An upright end wall joins a robot module's chassis to its steering joint. Heights are above the floor, widths from the middle plane.

- Chassis end: M4 threads at ±22, heights 22.5 and 74.5.
- Upper bearing plate: rests at height 140, with M4 screws at ±29.5 and 4 mm dowels at ±21.5.
- Lower bearing plate: 8 mm thick, rests at 54, with an M5 screw in the middle and dowels at ±10.5. Its tail is 33.6 mm wide, with 3 mm chamfers along its bottom edges.
- A 32 mm motor stands upright through the wall above the lower plate, sealed by foam at its sides.
- A cable seal for an 18 mm hole in a 10 mm wall goes at height 31.
- A cloth cuff is clamped round sides and bottom; cloth and strap add 2.1 mm. Track tensioners fill everything beyond ±29 between heights 35 and 51.
- The joint's tipping moment peaks at 42 N m.
- Dusty, wet site; six a year.

The joint's whole load crosses this wall, so it is milled from 7075. It is 10 mm thick, as the cable seal asks.

Above height 54 it is a fork, 34 mm wide. The motor stands in it with 1 mm a side for squeezed foam, and the lower plate's tail fills the bottom. Screws and dowels enter the fork's floor and the tips of its prongs, so both plates are set from one piece.

Low down, the wall is only ±26.5 mm wide. With cloth and strap it reaches 28.6 mm and just misses the tensioners. From height 52 it widens to ±35, which gives each prong 18 mm for a screw and a dowel. M3 threads round sides and bottom hold the cuff's straps.

The plates' middles are 86 mm apart, so 42 N m pulls 488 N on the prongs. The weakest section is at the upper chassis screws: 488 x 69.5 mm over 367 mm³ gives 92 MPa.

The part in build123d (millimetres):

```python
"""Yaw bulkhead: x across from the middle plane, y up from the floor, z from the chassis end toward the joint."""

from functools import cache
from build123d import *

FACE = 82
TUB_Y1 = 75
END_BOLTS = [(s * 22, z) for s in (-1, 1) for z in (22.5, 74.5)]
YAW_OUT = 35
CHEEK_T = 8
CHEEK_TOP = 148
CHEEK_R = 35
YAW_SPAN = 78
CHEEK_Z = CHEEK_TOP - CHEEK_T
SILL_Z = CHEEK_Z - YAW_SPAN - CHEEK_T
BULK_T, BULK_IN = 10, FACE - TUB_Y1
BULK_EDGE = [(26.5, 17), (26.5, 52), (CHEEK_R, 84)]  # x and y of the bulkhead's side
FORK_W = 34
FORK_R = 3.2
LOOM_HOLE = 18
LOOM_Z = 31
BULK_X = -YAW_OUT - BULK_IN + BULK_T / 2  # the bulkhead's middle, from the yaw axis
CHEEK_BOLT, CHEEK_DOWEL, SILL_DOWEL, EDGE_THREAD, SILL_THREAD = 29.5, 21.5, 10.5, 9.5, 8.5
CLOTH = 0.4
HEM_T = 0.3
CUFF_GAP = CLOTH + HEM_T - 0.15  # the straps squeeze cloth and tape by a fifth
STRAP_BEND = 3
STRAP_THREAD = 5.5
STRAP_BOLTS = (29, 61, 95, 122)
STRAP_FOOT_BOLT = 14
THREAD = {3: 0.5, 4: 0.7, 5: 0.8}
CLEAR = {3: 3.4, 4: 4.5, 5: 5.5}
DOWEL = 4
DOWEL_DEPTH = 8
PIN_PRESS = 0.02
DOWEL_SEAT = DOWEL - PIN_PRESS
CUT = Mode.SUBTRACT
UP = (Align.CENTER, Align.CENTER, Align.MIN)


def rod(d, z0, z1, at=((0, 0),), mode=Mode.ADD):
    with Locations(*[(x, y, min(z0, z1)) for x, y in at]):
        Cylinder(d / 2, abs(z1 - z0), align=UP, mode=mode)


def hole(d, z0, z1, at=((0, 0),)):
    rod(d, z0, z1, at, CUT)


def tapped(d, top, depth, at, way=-1):
    """Blind threads from the face at top, drilled two pitches deeper."""
    hole(d, top, top + way * depth, at)
    hole(d - THREAD[d], top, top + way * (depth + 2 * THREAD[d]), at)


def drilled(d, top, depth, at, way=-1, tip=0.3):
    """Blind holes that end in the drill's point, which is tip diameters long."""
    hole(d, top, top + way * depth, at)
    with Locations(*[Location((x, y, top + way * depth), (0 if way > 0 else 180, 0, 0)) for x, y in at]):
        Cone(d / 2, 0, tip * d, align=UP, mode=CUT)


def dowel_holes(top, at=((0, 0),), way=-1):
    """Blind and reamed; the drill goes a little deeper."""
    hole(DOWEL_SEAT, top, top + way * DOWEL_DEPTH, at)
    drilled(DOWEL - 0.2, top, DOWEL_DEPTH + 0.5, at, way)


def outline(points):
    with BuildLine() as line:
        Polyline(*points, close=True)
    make_face(line.edges())


def both_sides(half):
    return half + [(-x, y) for x, y in reversed(half)]


def facing(origin, z_dir, x_dir=(1, 0, 0)):
    return Plane(origin, x_dir, z_dir).location


CHEEK_BOLTS = [(BULK_X, s * CHEEK_BOLT) for s in (-1, 1)]
CHEEK_DOWELS = [(BULK_X, s * CHEEK_DOWEL) for s in (-1, 1)]
SILL_DOWELS = [(BULK_X, s * SILL_DOWEL) for s in (-1, 1)]


def strap_bolts(side):
    """Where a cuff strap's screws enter the bulkhead's side and bottom; z points out."""
    edge = BULK_EDGE + [(CHEEK_R, CHEEK_TOP)]
    flanks = [facing((side * (x0 + (x1 - x0) * (z - z0) / (z1 - z0)), z, BULK_IN), (side * (z1 - z0), x0 - x1, 0), (0, 0, 1))
              for z in STRAP_BOLTS for (x0, z0), (x1, z1) in zip(edge, edge[1:]) if z0 < z < z1]
    return flanks + [facing((side * STRAP_FOOT_BOLT, BULK_EDGE[0][1], BULK_IN), (0, -1, 0))]


def bulkhead(top):
    with BuildPart() as part:
        with BuildSketch() as sketch:
            outline(both_sides(BULK_EDGE + [(CHEEK_R, top)]))
            fillet(sketch.vertices().group_by(Axis.Y)[0], STRAP_BEND - CUFF_GAP)
        extrude(amount=BULK_T)
        hole(CLEAR[4], 0, BULK_T, END_BOLTS)
        for side in (-1, 1):
            for place in strap_bolts(side):
                with Locations(place):
                    tapped(3, 0, STRAP_THREAD, [(0, 0)])
    return part.part


def edge_at(z):
    """The frame of a bulkhead's edge that looks up."""
    return facing((0, z, BULK_T / 2), (0, 1, 0))


@cache
def make_yaw_bulkhead():
    with BuildPart() as part:
        add(bulkhead(CHEEK_Z))
        with BuildSketch():
            with Locations((0, SILL_Z)):  # the yaw motor stands in the fork
                RectangleRounded(FORK_W, 100, FORK_R, align=(Align.CENTER, Align.MIN))
            with Locations((0, LOOM_Z)):
                Circle(LOOM_HOLE / 2)
        extrude(amount=BULK_T, mode=CUT)
        with Locations(edge_at(CHEEK_Z)):
            tapped(4, 0, EDGE_THREAD, [(y, 0) for _, y in CHEEK_BOLTS])
            dowel_holes(0, [(y, 0) for _, y in CHEEK_DOWELS])
        with Locations(edge_at(SILL_Z)):
            tapped(5, 0, SILL_THREAD, [(0, 0)])
            dowel_holes(0, [(y, 0) for _, y in SILL_DOWELS])
    return part.part


result = make_yaw_bulkhead()
```
